Please design the arm that carries a quadcopter's front right rotor and folds back by hand. Datum: x along the arm; the hinge axis is parallel to z at x = 0, y = -2.

- Hinge lugs: faces at z = ±7.15. On the fixed 6 mm pivot sit a spring (8.8 mm across, from z = -0.9 up to 4.1), a 9.8 mm cam that moves down 0.6 mm in folding and turns with the arm by four 2 mm ears, at ±45° and ±135° from x, reaching 5.75 mm out, and below z = -2.1 a circlip that needs 11.1 mm.
- Motor: seat at x = 115.6, z = 6.8, axis (-0.163, 0.082, 0.983); three M2 screws on a 12 mm circle, one of them straight outboard, leads 6.6 mm inboard.
- Cover: closes the underside at z = -5.7, rising 0.166 per mm from x = 106.6; 1.7 mm screws at x = 30 and 100.1, in towers that reach up to z = -3.5, and at (117.4, ±8.45).
- A 12.8 x 3.2 mm lamp lens looks outward at z = 1.7.
- Five leads up to 1.2 mm run inside and leave through the hollow pivot, by its window between z = -7.15 and -3.5.

Loads: 2.2 N thrust; 10 N upward at x = 120; 23 N by hand against the fold stops. Yearly need: 50,000.

The arm must be light and stiff, hide five leads and hold a sprung hinge. I mould it in PA6-GF30 as a channel open below, so the leads are laid in before the cover closes it.

The channel is 10 mm wide and 11.5 mm deep with 1.2 mm walls. A landing bends its root with 10 N x 100 mm = 1.0 N m; over a section modulus of about 67 mm³ that is 15 MPa, without help from the cover. A web and a filled corner lead this load into the barrel. A hand that pushes at the motor against the open arm's stop bends the root sideways with 23 N x 100 mm = 2.3 N m; over about 107 mm³ that is 21.5 MPa, which even moist PA6-GF30 bears several times over.

The barrel is 14.4 mm across and leaves 0.15 mm of end play. A 1.2 mm floor inside it carries the spring; above lie the cam's bore and four slots for its ears, below it the circlip's room and the way for the leads.

The pod's 1.6 mm roof is tilted to the motor's axis. Bosses for the thread-forming screws hang from the roof, drafted like the walls.

CAD program (CadQuery, mm):

```python
"""Front arm right."""

import math
import cadquery as cq

WALL = 1.2
DRAFT = 0.7
PILOT, CLEAR, BOSS = 1.3, 1.9, 3.8  # for 1.7 mm thread-forming screws
RIB_T = 1.1  # at its edge
HINGE_TILT = 10.5  # carries the front arms over the rear lugs and the rear motors under the front arms
FRONT = dict(pivot=(28, -46, 65.5), seat=(130, -99.5, 53.5), crank=2, kink=0.166)
BARREL_R, BARREL_H, END_PLAY = 7.2, 7, 0.15
BEAM_HALF, BEAM_TOP, BEAM_RIM = 5, 5.8, -5.7
POD_R, NECK, KINK, SEAT_T = 12, 19.5, 9, 1.6
COVER_TOWER = 2.2
LEG_SCREW_Y = (8.45, -8.45)
ROOT_WEB, ROOT_FILLET = [(6.2, -2), (9, -2), (19, 4.9), (6.2, 4.9)], [(6.2, 2.3), (13, 4), (13, 4.3), (6.2, 4.3)]
LAMP_HALF, LAMP_H, LAMP_RISE, LAMP_BACK = 6.5, 3.4, 3.9, 7
LUG_Z = -BARREL_H - END_PLAY
CAM_BORE, CLIP_ROOM, HINGE_PLAY, FLOOR_Z, FLOOR_T = 10, 11.9, 0.2, -0.9, 1.2
PIVOT_D = 6
FLANGE_Z = 6.1
CAM_T = 1
CAM_RISE = 0.8
CAM_RAMP = 16
CLICK_LEAD = 4
CAM_LIFT = CAM_RISE * (1 - CLICK_LEAD / CAM_RAMP)
CAM_Z = FLANGE_Z - 2 * CAM_RISE + CAM_LIFT - CAM_T
EAR_W, EAR_R = 2, 5.75  # they key the cam to the barrel
MOTOR_PCD = 12
MOTOR_HOLES = [(MOTOR_PCD / 2 * math.cos(math.radians(a)), MOTOR_PCD / 2 * math.sin(math.radians(a))) for a in (0, 120, 240)]
MOTOR_LEADS_X = -6.6


def tan(degrees):
    return math.tan(math.radians(degrees))


def rect(w, h, x=0, y=0):
    return [(x + a * w / 2, y + b * h / 2) for a, b in ((-1, -1), (1, -1), (1, 1), (-1, 1))]


def inset(points, d):
    """The counterclockwise outline moved inward by d."""
    at = [cq.Vector(x, y, 0) for x, y in points]
    moved = []
    for a, b, c in zip(at[-1:] + at[:-1], at, at[1:] + at[:1]):
        u, v = (b - a).normalized(), (c - b).normalized()
        p = b + cq.Vector(-u.y - v.y, u.x + v.x, 0) * (d / (1 + u.dot(v)))
        moved.append((p.x, p.y))
    return moved


def stack(*sections):
    """A solid with straight sides through closed sections of (x, y, z) corners."""
    wires = [cq.Wire.makePolygon([cq.Vector(*p) for p in section], close=True) for section in sections]
    return cq.Workplane(obj=cq.Solid.makeLoft(wires, True))


def taper(points, z0, z1, draft=DRAFT):
    """The outline at z0, drawn to z1 with draft."""
    end = inset(points, abs(z1 - z0) * tan(draft))
    return stack([(x, y, z0) for x, y in points], [(x, y, z1) for x, y in end])


def turned(*profile):
    """A solid of revolution about z from (r, z) corners."""
    return cq.Workplane("XZ").polyline(profile).close().revolve(360, (0, 0, 0), (0, 1, 0))


def post(d, z0, z1, x=0, y=0, draft=DRAFT):
    """A round post of diameter d at z0 that narrows toward z1."""
    return turned((0, z0), (d / 2, z0), (d / 2 - abs(z1 - z0) * tan(draft), z1), (0, z1)).translate((x, y, 0))


def rod(d, z0, z1, x=0, y=0):
    return post(d, z0, z1, x, y, 0)


def pilot(z0, z1, x=0, y=0):
    """The hole for a thread-forming screw that enters at z0 from below, with its lead-in."""
    r = PILOT / 2 + 0.03
    return turned(
        (0, z0 - 0.1), (CLEAR / 2, z0 - 0.1), (r, z0 + 0.4), (r - (z1 - z0) * tan(0.6), z1), (0, z1)
    ).translate((x, y, 0))


def side_prism(points):
    """A side view (x, z), drawn across the whole arm."""
    return cq.Workplane("XZ").polyline(points).close().extrude(90, both=True)


def arm_frame(arm):
    """The open arm: z along its hinge, x along its beam, the hinge at y = crank."""
    axis = cq.Vector(math.sin(math.radians(HINGE_TILT)), 0, math.cos(math.radians(HINGE_TILT)))
    pivot = cq.Vector(*arm["pivot"])
    reach = cq.Vector(*arm["seat"]) - pivot
    flat = reach - axis * reach.dot(axis)
    turn = math.asin(arm["crank"] / flat.Length)
    along = (flat * math.cos(turn) + axis.cross(flat) * math.sin(turn)).normalized()
    return cq.Plane(pivot - axis.cross(along) * arm["crank"], along, axis)


def seat(arm):
    """The level motor seat in the arm's own coordinates, x pointing outward."""
    frame = arm_frame(arm)
    place = cq.Plane(cq.Vector(*arm["seat"]), cq.Vector(frame.xDir.x, frame.xDir.y, 0), cq.Vector(0, 0, 1))
    return cq.Plane(cq.Location(frame).inverse * cq.Location(place))


CRANK = FRONT["crank"]
LEVEL = seat(FRONT)
SPAN = LEVEL.origin.x


def rim_z(x):
    """The height of the arm's lower rim: it levels out under the pod."""
    return BEAM_RIM + FRONT["kink"] * max(0, x - SPAN + KINK)


def under_rim():
    return side_prism([*((x, rim_z(x)) for x in (-40, SPAN - KINK, 180)), (180, -90), (-40, -90)])


def above_seat(z):
    return cq.Workplane(LEVEL).workplane(offset=z).box(400, 400, 200, centered=(True, True, False))


def beam(wall):
    """The beam from the barrel to the pod; its top turns level toward the motor."""
    end = SPAN - NECK + (0.5 if wall > 0 else 0)
    low, side, edge = BEAM_HALF - wall, BEAM_HALF - wall - 0.15, 1.2 - 0.6 * wall

    def on_seat(y):
        o, n = LEVEL.origin, LEVEL.zDir
        return o.z - ((end - o.x) * n.x + y * n.y) / n.z

    def section(x, top):
        def half(s):
            return [
                (x, s * low, BEAM_RIM - 1 - wall),
                (x, s * side, top(s * side) - wall - edge),
                (x, s * (side - edge), top(s * (side - edge)) - wall),
            ]

        return half(1) + half(-1)[::-1]

    return stack(section(1.5, lambda y: BEAM_TOP), section(20, lambda y: BEAM_TOP), section(end, on_seat))


def pod(wall, z0=BEAM_RIM - 1, z1=12):
    flare = [
        (SPAN - NECK, wall - BEAM_HALF),
        (SPAN - 7, 1.1 * wall - 9),
        (SPAN - 7, 9 - 1.1 * wall),
        (SPAN - NECK, BEAM_HALF - wall),
    ]
    sections = [
        [(x, y - math.copysign(d, y), z) for x, y in flare] for z, d in ((z0, 0), (z1, abs(z1 - z0) * tan(DRAFT)))
    ]
    return post(2 * (POD_R + 0.1 - wall), z0, z1, SPAN).union(stack(*sections))


def ears(play, z0, z1):
    return (
        cq.Workplane("XY", origin=(0, 0, z0))
        .polarArray(EAR_R + 1.5 * play - 1.5, 45, 360, 4)
        .rect(3, EAR_W + 2 * play)
        .extrude(z1 - z0)
        .edges("|Z")
        .fillet(0.3)
    )


def lamp_window():
    return (
        cq.Workplane("YZ", origin=(SPAN + LAMP_BACK, 0, rim_z(SPAN + POD_R) + LAMP_RISE))
        .rect(2 * LAMP_HALF, LAMP_H)
        .extrude(60 - LAMP_BACK)
        .edges("|X")
        .fillet(1)
    )


def make_front_arm_left():
    floor = FLOOR_Z - FLOOR_T
    below = under_rim()

    part = beam(0).union(pod(0).cut(above_seat(0)))
    part = part.cut(beam(WALL)).cut(pod(WALL, BEAM_RIM - 2).cut(above_seat(-SEAT_T))).cut(below)
    part = part.union(post(2 * BARREL_R, LUG_Z, BARREL_H, 0, CRANK))
    part = part.union(post(2 * BARREL_R + 0.4, BARREL_H, -BARREL_H, 0, CRANK).intersect(beam(WALL / 2)).cut(below))

    # above the floor the spring's seat, the cam's bore and its slots; below it room for the circlip and the way for the leads
    bore = turned(
        (0, FLOOR_Z),
        (CAM_BORE / 2 - 0.08, FLOOR_Z),
        (CAM_BORE / 2, BARREL_H - 0.3),
        (CAM_BORE / 2 + 0.3, BARREL_H),
        (0, BARREL_H),
    )
    for tool in (
        bore,
        post(CLIP_ROOM, LUG_Z, floor),
        rod(PIVOT_D + HINGE_PLAY, floor, FLOOR_Z),
        ears(HINGE_PLAY / 2, CAM_Z - CAM_LIFT - 0.3, BARREL_H),
    ):
        part = part.cut(tool.translate((0, CRANK, 0)))
    part = part.cut(taper(rect(7, 5.6, 6, CRANK / 2), -8, floor))

    x0, x1 = ROOT_WEB[0][0] - 1, ROOT_WEB[2][0] + 1
    web = taper(rect(x1 - x0, RIB_T, (x0 + x1) / 2), ROOT_WEB[0][1], ROOT_WEB[2][1], -DRAFT)
    part = part.union(web.intersect(side_prism(ROOT_WEB)))
    part = part.union(taper(ROOT_FILLET, BEAM_TOP - WALL + 0.2, floor))

    # cover bosses
    inside = beam(WALL / 2).union(pod(WALL / 2).cut(above_seat(-SEAT_T / 2)))
    z = BEAM_RIM + COVER_TOWER
    for x in (30, SPAN - 15.5):
        part = part.union(post(BOSS - 0.3, z, 8, x, 0, -DRAFT).intersect(inside))
        part = part.cut(pilot(z, z + 5.4, x))

    # leg screws, beside the front leg's root
    x = SPAN + 1.8
    z = rim_z(x) - 0.9  # the height of the head's seat
    for y in LEG_SCREW_Y:
        boss = post(BOSS - 0.3, z, 8, x, y, -DRAFT).union(
            taper(rect(BOSS - 0.4, 4, x, y + math.copysign(2, y)), z, 8, -DRAFT)
        )
        part = part.union(boss.intersect(inside).cut(below))
        part = part.cut(pilot(z + 0.6, z + 5.7, x, y))

    # motor: 3 x M2 on a 12 mm circle, the shaft's end, the leads
    holes = [(*p, 2.6) for p in MOTOR_HOLES] + [(0, 0, 4.4), (MOTOR_LEADS_X, 0, 3.8)]
    for x, y, d in holes:
        p = LEVEL.toWorldCoords((x, y, -SEAT_T / 2))
        part = part.cut(rod(d, p.z - 2, p.z + 2, p.x, p.y))
    return part.cut(lamp_window())


result = make_front_arm_left().mirror("XZ")
```
